The mouthpiece holder of our pocket cornet sits in a self-locking taper and has to be twisted free with finger and thumb. Its collar is too smooth to grip wet. Design the small grip that stands out from the collar; two are fitted, opposite each other, so 1,200 a year.

Datum is the holder's axis. The collar is 12 mm in diameter and 10 mm long. Halfway along it, on each side, is a round flat-bottomed seat 3.85 mm across, whose floor lies 5.4 mm from the axis. The grip is joined there permanently by torch.

One fingertip may push with 40 N, square to the grip and round the collar. It is close to the player's face and goes in and out of a soft bag, so nothing on it may catch or scratch.

Nothing sharp near the face means a ball: 5.6 mm in diameter, on a 3.8 mm stud that drops into the seat with 0.05 mm for braze. The piece is 7 mm tall, which puts the ball's centre 9.6 mm from the axis. Two fingertips at 40 N then give 40 x 19.2 = 768 N·mm to break the taper.

The stud is the weak section. From the ball's centre to the seat's floor is 4.2 mm, so it bends with 168 N·mm, and 168 / 5.39 mm³ = 31 MPa, which a brazed brass joint carries.

It is turned complete from C360 bar, since ball and stud share one axis, and nickel-plated with the holder.

The part in OpenSCAD (millimetres):

```openscad
// Lug: z = 0 is the seat's floor, 5.4 mm from the holder's axis, and z points straight out from that axis.

$fn = 96;

STUD_D = 3.8;
ball_r = 2.8;
top = 7;

module ball() {
    translate([0, 0, top - ball_r])
        sphere(r = ball_r);
}

module lug() {
    union() {
        cylinder(d = STUD_D, h = top - ball_r);
        ball();
    }
}

lug();
```
